A ring magnet tells three sensors where a motor's rotor stands. Your part fixes that magnet to the shaft's tail, at the right angle and with no adjustment.

Measure from the shaft shoulder that stops the part, z rearward, mm:

- Shaft: 6.34 diameter, with a flat facing up, 2.77 from the axis, from z 4.5 back. The shoulder is 7.8 in diameter.
- Magnet: 20 outside, 10 bore, z 0 to 3, four poles on its front face. Its D bore has a flat 4.4 from the axis, which must face up too.
- Sensor board: 2.1 ahead of the magnet.
- Surrounding guard: bore 21.5 to z 10.3, 16 to z 14.3, then 14.
- Encoder disc's hub: starts at z 17.8 and must not be touched.

It spins at 4,500 rpm and drives nothing else. Make 1,000 a year.

Two flats do the timing. A 4-40 set screw at z 7.5 bears on the shaft's flat, and a milled flat on the magnet's seat keys its D bore. The milled flat indexes the jig in which the screw hole is drilled, so both face the same way.

The part is turned and reamed from free-cutting steel. Steel matters here: a flange 20 mm in diameter and 1.5 mm thick behind the magnet closes its flux path. It clears the guard by 0.75 mm.

The seat is 9.95 mm in diameter, with its flat 4.375 mm from the axis, so the glue film is 0.025 mm. Behind the flange a 12 mm boss takes the screw's full 3.2 mm length inside its outline and passes the 14 mm bore with 1 mm to spare. The hub is 16.3 mm long, so it ends 1.5 mm short of the encoder's hub.

CAD program (FreeCAD, mm):

```python
"""Target hub."""

import FreeCAD as App
import Part
from FreeCAD import Vector

INCH = 25.4
EDGE_BREAK = 0.3
UNC4 = (2.84, 0.635, 2.25)
BOND_LINE = 0.025
X_PLATE = 113
TARGET_OD, TARGET_ID, TARGET_FLAT, TARGET_T, X_TARGET = 20, 10, 4.4, 3, 101.2
TARGET_BACK_T, TARGET_BOSS_D, TARGET_SCREW_AT = 1.5, 12, 7.5
TAIL_BORE = INCH / 4
PLATE_T = 4
DISC_HUB_FROM = 2
DISC_HUB_ROOM = 1.5  # the disc's hub stands free of the target hub, so that the encoder sets its own air gap
X_ENCODER = X_PLATE + PLATE_T
TARGET_HUB_L = X_ENCODER + DISC_HUB_FROM - DISC_HUB_ROOM - X_TARGET


def rims(part, z, *diameters):
    """The round edges about the axis at height z."""
    return [e for e in part.Edges
            if isinstance(e.Curve, Part.Circle)
            and (e.Curve.Center - Vector(0, 0, z)).Length < 1e-4
            and any(abs(2 * e.Curve.Radius - d) < 1e-4 for d in diameters)]


hub = Part.makeCylinder(TARGET_ID / 2 - BOND_LINE, TARGET_T)
hub = hub.multiFuse([
    Part.makeCylinder(TARGET_OD / 2, TARGET_BACK_T, Vector(0, 0, TARGET_T)),  # back iron
    Part.makeCylinder(TARGET_BOSS_D / 2, TARGET_HUB_L - TARGET_T, Vector(0, 0, TARGET_T)),
]).removeSplitter()
hub = hub.cut(Part.makeCylinder(TAIL_BORE / 2, TARGET_HUB_L + 2, Vector(0, 0, -1)))
hub = hub.makeChamfer(EDGE_BREAK, rims(hub, 0, TARGET_ID - 2 * BOND_LINE, TAIL_BORE)
                      + rims(hub, TARGET_HUB_L, TARGET_BOSS_D))

# keys the magnet to the set screw
hub = hub.cut(Part.makeBox(TARGET_ID, TARGET_ID, TARGET_T, Vector(-TARGET_ID / 2, TARGET_FLAT - BOND_LINE, 0)))
hub = hub.cut(Part.makeCylinder(UNC4[0] / 2, TARGET_BOSS_D, Vector(0, 0, TARGET_SCREW_AT), Vector(0, 1, 0)))

result = hub
Part.show(result)
```
